Sixteen balls of 3 mm need spacing evenly in a greased, slow-turning bearing, 1,500 bearings a year. They run on a 29.7 mm circle between a 28 mm shaft and a 31.4 mm bore. Taking the plane of the ball centres as datum, the cage goes in from the output side after the balls are in place. On that side a rubber seal begins at 2.5 mm. The outer race is a groove that opens 1.25 mm to each side of the datum at the bore, and at 0.75 mm it is still 0.45 mm deep. The cage must stay in by itself in any position. It carries no load but the push of the balls, while the shaft turns at 70 rpm.

Because the cage goes in after the balls, it has to be a crown: a ring on the output side, with fingers between the balls. I mould it in PA6, which is springy enough to snap in.

It is 28.4 mm inside and 31 mm outside, 0.2 mm clear of shaft and bore. The pockets are 3.1 mm wide and open straight toward the balls. They pull off a plain core, but they don't grip the balls, so something else must hold the cage.

A bead round the fingers does that. It is 31.7 mm across at 0.75 mm from the datum, so it squeezes 0.15 mm a side past the bore and springs out in the race groove without touching its floor. The ring ends at 2.3 mm, 0.2 mm short of the seal, and is 0.75 mm thick behind the pockets.

CAD program (CadQuery, mm):

```python
"""Ball cage L. Crown cage of the output balls"""

import cadquery as cq

OUTPUT_BALLS = 16  # as many as go in with the races pushed off centre
CAGE_BACK, POCKET_PLAY = 0.8, 0.1  # the cage's ring behind the balls

# output bearing and flange
race_bore = 31.4
ball = 3
cage_t = 1.3
journal_d = 28
ball_circle = (journal_d + race_bore) / 2

# z = 0 on the row of balls. A bead round the fingers snaps into the outer race; the seal stands behind the cage.
inner, outer, back, reach = ball_circle - cage_t, ball_circle + cage_t, ball / 2 + CAGE_BACK, ball / 4
bead, flank = race_bore + 0.75 * (race_bore - outer), ball / 6

cage = (
    cq.Workplane("XZ")
    .polyline([
        (inner / 2, back),
        (outer / 2, back),
        (outer / 2, reach + flank),
        (bead / 2, reach),
        (outer / 2, reach - flank),
        (outer / 2, -reach),
        (inner / 2, -reach),
    ])
    .close()
    .revolve(360, (0, 0, 0), (0, 1, 0))
)

pocket = ball + POCKET_PLAY
cutter = (
    cq.Workplane("YZ", origin=(ball_circle / 2 - 1.5 * cage_t, 0, 0))
    .moveTo(-pocket / 2, -pocket)
    .lineTo(pocket / 2, -pocket)
    .lineTo(pocket / 2, 0)
    .threePointArc((0, pocket / 2), (-pocket / 2, 0))
    .close()
    .extrude(3 * cage_t)
)
for i in range(OUTPUT_BALLS):
    cage = cage.cut(cutter.rotate((0, 0, 0), (0, 0, 1), i * 360 / OUTPUT_BALLS))

result = cage
```
